A strapped-on battery of up to 80 g must not slide on, or be dented by, the plate it lies on. The craft's centre is the datum, nose toward −y. The plate is flat, its edge at x = ±16.2 at the waist (y = −1.5), ±18.9 at y = 13 and ±13.7 toward the tail. Screw heads 4.7 mm wide and 1.4 mm high stand on it at (±11, −25) and (±11, 53). Seven windows in the plate, one on the centreline and three on each side, are to stay open. In hard turns the pack presses with 8 N. The craft flies over damp grass in all seasons, and 1,000 of these are fitted a year.

Grip and cushioning call for rubber, and EPDM stands damp and sunlight. At 2 mm it is thicker than the 1.4 mm screw heads, so the pack rests 0.6 mm above them. A sheet of 1.5 mm would leave 0.1 mm, which the strap could squeeze away.

The outline follows the plate a few tenths of a millimetre inside its edge, so no rubber hangs over to catch and peel. At the front it slopes past the screw heads with about 0.8 mm to spare, and at the tail it is cut back round the rear pair by 1 mm or more. The seven windows repeat those in the plate. There is also a notch in each side near y = 25.

The pad is flat and of one thickness, so one stroke of a die cuts the outline and windows together from sheet. Adhesive holds it to the plate.

CAD program (CadQuery, mm):

```python
"""Battery pad."""

import cadquery as cq

PAD_T = 2
DIAMOND = [(0, 13, 1), (4.8, 18.5, 1.5), (1.2, 30, 1)]                    # these four go through plate and pad
VENTS = [[(3.7, -6, 0.8), (3.7, -21.3, 0.8), (10.8, -17, 0.8)],
         [(9.6, -9.3, 0.8), (9.9, 6, 14), (13.3, 13.5, 1.5), (10.2, 18.3, 1.2), (3.9, 7.3, 5), (3.9, 0, 5)],
         [(9.3, 28, 0.8), (9.3, 48, 0.8), (4.3, 42.5, 3), (4.3, 36.5, 3)]]
PAD_OUTLINE = [(0, -26.3, 3), (14, -20.3, 2), (18.2, -15.5, 3), (14.4, -1.5, 38), (19.1, 14, 5), (14.3, 21.8, 3), (9, 22.5, 1.5), (9.6, 26.5, 1.5), (13.5, 28.5, 2),
               (13.5, 49.5, 1.5), (8.5, 49.5, 2), (5.5, 54, 2), (0, 50, 3)]


def rounded(corners):
    """A closed outline through corners (x, y, radius)."""
    outline = cq.Sketch().polygon([c[:2] for c in corners + corners[:1]])
    for x, y, radius in corners:
        outline = outline.vertices(cq.selectors.NearestToPointSelector((x, y, 0))).fillet(radius).reset()
    return outline


def other_side(corners):
    return [(-x, y, r) for x, y, r in corners]


def whole(half):
    return half + other_side([c for c in half[::-1] if c[0]])


def both_sides(half):
    return rounded(whole(half))


diamond = cq.Workplane("XY").placeSketch(both_sides(DIAMOND)).extrude(PAD_T)
vents = (
    cq.Workplane("XY")
    .placeSketch(*[rounded(vent) for vent in VENTS])
    .extrude(PAD_T)
    .mirror("YZ", union=True)
)

pad = (
    cq.Workplane("XY")
    .placeSketch(both_sides(PAD_OUTLINE))
    .extrude(PAD_T)
    .cut(diamond)
    .cut(vents)
)

result = pad
```
